- Smooth way for four cables and two air hoses, a bundle 36 mm across, through the hollow forearm of a robot.
- Datum: a shoulder inside the hollow gear wheel that turns the forearm. The shoulder's bore is 60 mm; ahead of it lies a seat 63.7 mm in diameter and 96 mm long.
- Beyond the wheel the way leads through a rough cast shaft, 70 mm at its narrowest. Its joint with the next casting lies 541 mm from the datum and must be covered. That casting's 80 mm bore ends at 569 mm.
- The liner turns with the wheel. The greased cables twist and slide in it over ±300°.
- No load but its own weight and the cables'.
- 1,000 a year.

Cast iron would chafe cables that twist at every move, so the bundle needs a smooth wall from the wheel to beyond the joint. Drawn aluminium tube has that wall as bought, and doesn't rust.

An outside diameter of 63.5 mm leaves 0.2 mm in the seat for glue. The 1.6 mm wall gives a bore of 60.3 mm, nearly flush with the 60 mm shoulder, so the cables meet no step there, and the 36 mm bundle has ample room to turn.

I saw it to 560 mm. That covers the joint by 19 mm and ends 9 mm inside the next bore. The seat holds 96 mm, and the other 464 mm stand free, with 3 mm all round at the shaft's narrowest place.

The saw leaves the bore's edge sharp at both ends, and the twisting cables would chafe through on it, above all at the free end. So I round the bore's edge to 1 mm at each end; that leaves 0.6 mm of the wall's face to stand against the shoulder, and a groove there too narrow for the cables to sink into.

The model, in CadQuery:

```python
"""Cable liner."""

import cadquery as cq

LINER_D = 63.5
LINER_WALL = 1.6
LINER_LENGTH = 560
LINER_EDGE = 1  # radius of the bore's edge at both ends, over which the cables twist and slide

result = (
    cq.Workplane("XY")
    .circle(LINER_D / 2)
    .circle(LINER_D / 2 - LINER_WALL)
    .extrude(LINER_LENGTH)
    .edges("%CIRCLE")
    .edges(cq.selectors.RadiusNthSelector(0))
    .fillet(LINER_EDGE)
)
```
